You're designing the conductor of a small induction rotor: 2.05 N·m, two poles, 60 Hz, about 3,440 rpm.

The laminated core is 57.4 mm across and 85 mm long. It has 16 closed slots, 7.5 mm deep and 5.3 mm wide with round ends, centred on a 24.5 mm radius and twisted 20° over the length. The bars must be joined at both ends of the core. There a shaft of up to 22 mm diameter passes through the middle, the stator's coils begin at a radius of 30.5 mm, and 25 mm is free lengthwise.

Slip at full load should stay near 5%, so resistance has to be low. Our foundry pours casting alloys but no pure aluminium. 6,000 a year.

Bars and end rings are cast as one piece straight through the core, so there are no joints to add resistance. The alloy is A356, gravity die cast. It conducts only about 39% as well as copper, so section has to make up for it.

The bars fill their slots, 33.7 mm² each. With 16 bars and two poles, a ring carries 2.56 times the current of a bar. I make the rings 16.2 mm wide and 13 mm high, about 202 mm² after the slopes and rounding, or 6.0 bars. They then run at less than half the current density of the bars and add little resistance. I estimate 4.5% slip, still to be tested.

The rings reach from 12 to 28.2 mm radius. That clears the shaft by 1 mm and the coils by 2.3 mm. The ring's bore opens by 0.6 mm for draft, and the outer edges are rounded. Long bars can hide small voids, so each rotor has to be checked for sound bars.

CAD program (CadQuery, mm):

```python
"""Rotor cage."""

import cadquery as cq

CORE_L = 85
BARS, BAR, BAR_R, SKEW, END_RING = 16, (7.5, 5.3), 24.5, 20, (12, 28.2, 13)

inside, outside, height = END_RING

profile = (
    cq.Sketch()
    .polygon([(inside, 0), (outside, 0), (outside, 0.5 - height), (inside + 0.6, -height), (inside, 0)])
    .vertices("not >Y")
    .fillet(1)
)
end_ring = cq.Workplane("XZ").placeSketch(profile).revolve(360, (0, 0, 0), (0, 1, 0))

rotor_bars = (
    cq.Workplane("XY")
    .polarArray(BAR_R, 0, 360, BARS)
    .slot2D(*BAR)
    .twistExtrude(CORE_L, SKEW)
)

result = (
    end_ring
    .union(rotor_bars)
    .union(end_ring.mirror("XY", (0, 0, CORE_L / 2)))
)
```
